One small gear between two opposed racks opens and closes a robot gripper's jaws in step. The racks have module 1 teeth with a 20° pressure angle, are 8 mm wide and have their pitch lines 10 mm to each side of the gear's axis; the motor's shaft is 6 mm across with a flat 2.5 mm from its centre, 8 mm long, and gives 2.4 N m at most. The jaws travel 35 mm each at 40 mm/s, many times an hour in dry, dusty air, and must not bind if the racks sit slightly close; the need is 100 a year.

A pitch radius of 10 mm at module 1 gives 20 teeth. That is enough to avoid undercut at 20°, and with an even number the teeth lie opposite each other, so two equal racks mesh alike.

The blank is turned from C45, its D-shaped bore is broached, and the teeth are hobbed. The D carries the torque, so no set screw has to fit into so small a hub; adhesive keeps the gear from creeping along the shaft.

At 2.4 N m each rack takes 120 N. With a face 8 mm wide, the racks' own width, the tooth root sees 120 / (8 × 1 × 0.32) = 47 MPa. C45 bears that without hardening.

The teeth are 0.1 mm thinner than nominal, so the mesh doesn't bind if a rack sits a little close. The motor always closes against the box, so this play doesn't loosen the grip. From the 17.5 mm root circle to the bore 5.75 mm of steel remains.

CAD program (CadQuery, mm):

```python
"""Pinion."""

import math
import cadquery as cq

MODULE = 1
PINION_TEETH = 20
PINION_BORE = 6
PINION_FLAT = 2.5
RACK_W = 8


def sin(degrees):
    return math.sin(math.radians(degrees))


def cos(degrees):
    return math.cos(math.radians(degrees))


def tan(degrees):
    return math.tan(math.radians(degrees))


def polar(r, angle):
    return (r * cos(angle), r * sin(angle))


def around(count, first=0):
    return [first + 360 * k / count for k in range(count)]


PITCH_R = MODULE * PINION_TEETH / 2
BACKLASH = 0.1


def pinion_bore():
    """A D that takes the flat on the motor's shaft."""
    r = PINION_BORE / 2
    y = math.sqrt(r**2 - PINION_FLAT**2)
    return (
        cq.Workplane("XY")
        .moveTo(PINION_FLAT, -y)
        .lineTo(PINION_FLAT, y)
        .threePointArc((-r, 0), (PINION_FLAT, -y))
        .close()
        .extrude(RACK_W)
    )


def make_pinion():
    """A tooth lies on +x."""
    base, tip, root = PITCH_R * cos(20), PITCH_R + MODULE, PITCH_R - 1.25 * MODULE

    def half_tooth(r):
        angle = math.acos(min(base / r, 1))
        return math.degrees((math.pi * MODULE / 2 - BACKLASH) / (2 * PITCH_R) + tan(20) - math.radians(20) - math.tan(angle) + angle)

    radii = [base + (tip - base) * k for k in (0, 0.12, 0.4, 0.7, 1)]
    profile = cq.Workplane("XY").moveTo(*polar(root, -half_tooth(base)))
    for a in around(PINION_TEETH):
        rising = [polar(r, a - half_tooth(r)) for r in radii]
        falling = [polar(r, a + half_tooth(r)) for r in reversed(radii)]
        profile = (
            profile.lineTo(*rising[0])
            .spline(rising[1:], includeCurrent=True)
            .threePointArc(polar(tip, a), falling[0])
            .spline(falling[1:], includeCurrent=True)
            .lineTo(*polar(root, a + half_tooth(base)))
            .threePointArc(
                polar(root, a + 180 / PINION_TEETH),
                polar(root, a + 360 / PINION_TEETH - half_tooth(base)),
            )
        )
    return profile.close().extrude(RACK_W).cut(pinion_bore())


result = make_pinion()
```
